Each tail of a V-tailed drone has one moving surface, made as two equal lengths with a control horn between them. Design one length.

Measure along the hinge axis from the horn's middle.

- It is fixed to a 6.35 mm torque tube on the hinge axis, and turns with it.
- The horn's face is at 0.95 mm, and the face of a fixed hinge eye at 121.25 mm. It must not rub on the eye.
- The tail's skins end 7 mm ahead of the axis. The tail's trailing edge lies 40 mm behind the axis and is about 2 mm thick.
- Travel is 25° each way.
- A stalled servo puts 1.1 N m on the tube, shared by both lengths.
- It lies far behind the centre of gravity, so grams matter.
- Outdoor use in sun and rain. Output: 600 a year.

Low mass, a straight section and sunlight point to printed ASA, built up along its length so that every layer is the same outline and needs no support.

The nose is a 5 mm radius about the hinge axis. It keeps the same 2 mm gap to the skins at any angle. From there the sides run straight to a trailing edge 1.8 mm thick, 40 mm behind the axis. A wedge-shaped hollow from 5 to 28 mm behind the axis leaves walls of about 1.4 mm and takes out mass where it does little. The last 12 mm stay solid, because that edge gets knocked.

At the hinge eye's end the hollow has a floor 1 mm thick, printed first so that it needs no support. Without it, rain could enter through the gap at the eye, and on the length above the horn up to 10 g of it would stay there; the floor weighs 0.1 g. The horn has the same outline and closes the other end, which must be bonded to it all round. The section is the same above and below the axis, so one part serves on both sides of the horn, turned end for end.

The length of 120 mm leaves 0.3 mm to the hinge eye. The bore is 6.65 mm, for 0.15 mm of adhesive round the tube. Half of 1.1 N m at the tube's surface is 173 N, over 2,390 mm² of bond: 0.07 MPa.

The model, in OpenSCAD:

```openscad
// Ruddervator half.
//
// x runs along the hinge axis toward the hinge eye, from the middle of this length, which lies 60.95 mm from the horn's middle; y points aft.

$fn = 96;

BOND = 0.2;  // nominal adhesive line; the bore leaves three quarters of it round the tube
SKIN = 0.9;
FLAP_CHORD = 40;
FLAP_NOSE_R = 5;
RUDDER_HALF_L = 120;
FLOOR_T = 1;  // keeps rain out of the hollow at the hinge eye; printed first
TORQUE_TUBE = [6.35, 0.9];

eps = 0.01;

module flap_section() {
    circle(r = FLAP_NOSE_R);
    polygon([[0, -FLAP_NOSE_R], [FLAP_CHORD, -SKIN], [FLAP_CHORD, SKIN], [0, FLAP_NOSE_R]]);
}

length = RUDDER_HALF_L;

module surface_half() {
    rotate([90, 0, 90])
        difference() {
            linear_extrude(height = length, center = true)
                difference() {
                    flap_section();
                    circle(d = TORQUE_TUBE[0] + 1.5 * BOND);
                }
            // the hollow's open end, bonded to the horn all round
            translate([0, 0, -length / 2 - eps])
                linear_extrude(height = length - FLOOR_T + eps)
                    polygon([[5, -3.1], [28, -0.7], [28, 0.7], [5, 3.1]]);
        }
}

surface_half();
```
